Inside the left wing panel of a 10 kg unmanned aeroplane, something light must hold a 0.8 mm skin to shape between the ribs, from 6 to 917 mm out from the root. Distances forward and up are from the underside of the trailing edge. The section is 300 mm long, flat below, 38 mm thick at 207 mm forward, and tapers straight to 2.6 mm at the rear. A rear spar's front face stands at 72 mm. A 28 mm spar tube lies at 210 mm, 19 mm up, and ends 700 mm out. An aileron servo, 40 x 20 mm and 26 mm deep, goes in from below at 588 mm out and 165 mm forward, on a plate 66 x 30 x 6 mm. Its lead runs to the root. A wing screw enters the root at 138 mm, 16 mm up, and ends 12 mm out; the 17 mm flange of its T-nut lies on the core's side of the root rib. Air load is about 0.7 kPa. We need 60 a year.

The skin and the tube carry the wing's bending, so the core only keeps the skin from buckling. Extruded polystyrene of 30 kg/m³ is ample for 0.7 kPa and makes the core about 0.16 kg. Foam of 150 kg/m³ would add 0.65 kg for nothing.

The section is the same all along, so a hot wire cuts it in one pass and a length is sawn off. The outline stays 0.9 mm inside the wing's surface for skin and glue.

All pockets are routed from the flat underside, so the curved top stays whole. The spar tube's slot is 28.2 mm wide with a round end, and leaves about 4 mm of foam above. It runs the whole length, so its last 217 mm, beyond the tube, stay empty; there the skin alone carries the bending, about 5 N m at most. The servo has a stepped pocket: a shallow one for its plate and a deeper one, 54 x 26 mm, for its body. A 12 mm groove takes the lead to the root, and a short pocket, 20 mm wide, clears the wing screw and its nut's flange. The corners have a 5 mm radius, as a 10 mm cutter leaves them.

The part in CadQuery (millimetres):

```python
"""Left wing core."""

from math import tan
import cadquery as cq

LEFT, RIGHT = -1, 1
GLUE = 0.1
PLY = 3
THICK_PLY = 6
CHORD = 300
PANEL = 920
EDGE_T, SKIN = 2.6, 0.8
CREST = (165, 42.5)
AEROFOIL = ((0, 0), (270, 0, 200), (CHORD, 4, 11), (CHORD, 22.5, 11), (268, 35, 130), (*CREST, 500), (0, EDGE_T))
CORE_X = (THICK_PLY, PANEL - PLY)
SPAR_Y = 210
SPAR_Z = 19
SPAR_D = 28
AILERON_CHORD = 42
FLAP_GAP = 0.5
REAR_SPAR_Y = (AILERON_CHORD + FLAP_GAP, 72)
AILERON_HORN_X, AILERON_SERVO_Y = 558, 165
WING_BOLT_AT = (138, 16)
LEAD_AT, LEAD_D = (AILERON_SERVO_Y, 8), 10
SERVO_BELOW = 26
SERVO_OFFSET = 10
SERVO_PLATE = (66, 30)
ARM_R = 15
BALL_H = 7
HORN_T = 3
HORN_BALL_X = (HORN_T + BALL_H) / 2

AILERON_SERVO_X = AILERON_HORN_X + HORN_BALL_X + ARM_R


def handed(part, side):
    return part if side == RIGHT else part.mirror("YZ")


def aerofoil(inset=0.0):
    points = [cq.Vector(c[0], c[1]) for c in AEROFOIL]
    ways = [(b - a).normalized() for a, b in zip(points, points[1:])]
    lefts = [cq.Vector(-way.y, way.x) for way in ways]
    first = points[0] + lefts[0] * inset
    last = points[-1] + lefts[-1] * inset
    profile = cq.Workplane("YZ", origin=(CORE_X[0], 0, 0)).moveTo(first.x, first.y)
    for k in range(1, len(points) - 1):
        radius = AEROFOIL[k][2]
        reach = radius * tan(ways[k - 1].getAngle(ways[k]) / 2)
        start = points[k] - ways[k - 1] * reach + lefts[k - 1] * inset
        end = points[k] + ways[k] * reach + lefts[k] * inset
        centre = start + lefts[k - 1] * (radius - inset)
        middle = centre + (points[k] - centre).normalized() * (radius - inset)
        profile = profile.lineTo(start.x, start.y).threePointArc((middle.x, middle.y), (end.x, end.y))
    return profile.lineTo(last.x, last.y).close()


CORE_POCKETS = (  # from below: x, y, length, width, top
    (AILERON_SERVO_X + SERVO_OFFSET, AILERON_SERVO_Y, SERVO_PLATE[0] + 0.5, SERVO_PLATE[1] + 0.5, SKIN + THICK_PLY + 2 * GLUE),
    (AILERON_SERVO_X + SERVO_OFFSET, AILERON_SERVO_Y, 54, 26, SERVO_BELOW + 2),
    (AILERON_SERVO_X / 2 - 5, AILERON_SERVO_Y, AILERON_SERVO_X + 10, LEAD_D + 2, LEAD_AT[1] + LEAD_D / 2 + 1),
    (CORE_X[0], WING_BOLT_AT[0], 36, 20, WING_BOLT_AT[1] + 9))
POCKET_R = 5
side = LEFT

rear = cq.Workplane("YZ").center(REAR_SPAR_Y[1] - 100, 0).rect(200, 100).extrude(PANEL)
spar_d = SPAR_D + 2 * GLUE
spar = cq.Workplane("YZ").center(SPAR_Y, 0).slot2D(2 * SPAR_Z + spar_d, spar_d, 90).extrude(PANEL)

part = aerofoil(SKIN + GLUE).extrude(CORE_X[1] - CORE_X[0]).cut(rear).cut(spar)
for x, y, length, width, top in CORE_POCKETS:
    pocket = (
        cq.Workplane("XY")
        .box(length, width, top, centered=(True, True, False))
        .edges("|Z")
        .fillet(POCKET_R)
        .translate((x, y, 0))
    )
    part = part.cut(pocket)

result = handed(part, side)
```
